- Sits inside a nylon track wheel and passes the axle bolt's clamping force from one bearing's inner ring to the other.
- The two 6204 bearings have inner rings 20 mm in bore and 28.6 mm outside; their facing sides are 44 mm apart.
- Between them the wheel has a bore of 30 mm.
- An M16 bolt runs through the middle.
- Clamping force 30 kN, limited by the tightening torque. No part of it may brake the turning outer rings.
- Sealed from dirt by the bearings; some damp.
- Yearly need: 3,000.

Without a solid path between the inner rings, tightening the axle would push the bearings towards each other and load their balls sideways. A plain turned ring does the job: 44 mm long, its ends faced square and parallel.

The bearings hide the ring from the fitter, so the bolt must centre it. An easy bore of 21 mm would let the bolt pass without hunting, but would leave the ring wherever it lay. With an outside of 28 mm, just inside the rings' 28.6, it could then be clamped 1 mm off centre in the wheel's 30 mm bore. Its edge would lap the bearing's seal by 0.7 mm, and its side would rub on the turning wheel.

So the bore is 16.5 mm. The spacers outside the bearings, also bored 16.5 mm, hold the bolt, and the bolt then keeps the ring within about 0.5 mm of centre. At 28 mm outside it would still lap the seal by 0.2 mm, so the outside is 27 mm. Its edge stays some 0.3 mm inside that of the bearings' inner rings, and its side about 1 mm clear of the wheel. Until the bolt comes, the ring can lie 1.5 mm low in the wheel's bore. A 1.5 mm chamfer at each end of its own bore, with the chamfer on the bolt's tip, leads the bolt in and lifts the ring.

The ring bears on the inner rings from their rounded bore edges, at about 22 mm, out to its own 27 mm: π/4 x (27² - 22²) = 192 mm². At 30 kN that is 156 MPa, two thirds of the yield of S235, so plain mild steel is enough. Zinc plating keeps damp off it.

CAD program (build123d, mm):

```python
"""Bearing spacer."""

from build123d import *

WHEEL_W = 72
BEARING_W = 14
SPACER_D = 27
SPACER_BORE = 16.5  # the axle bolt centres the ring
LEAD_IN = 1.5


def disc(d, z0, z1, at=(0, 0), mode=Mode.ADD, on=Plane.XY):
    """Adds a round boss to the part being built, or cuts a round hole."""
    extrude(on * Pos(at[0], at[1], z0) * Face(Wire.make_circle(d / 2)), z1 - z0, dir=on.z_dir, mode=mode)


d = SPACER_D
bore = SPACER_BORE
length = WHEEL_W - 2 * BEARING_W

with BuildPart() as part:
    disc(d, 0, length)
    disc(bore, 0, length, mode=Mode.SUBTRACT)
    chamfer(part.edges().filter_by(GeomType.CIRCLE).sort_by(SortBy.RADIUS)[:2], LEAD_IN)  # both ends of the bore

result = part.part
```
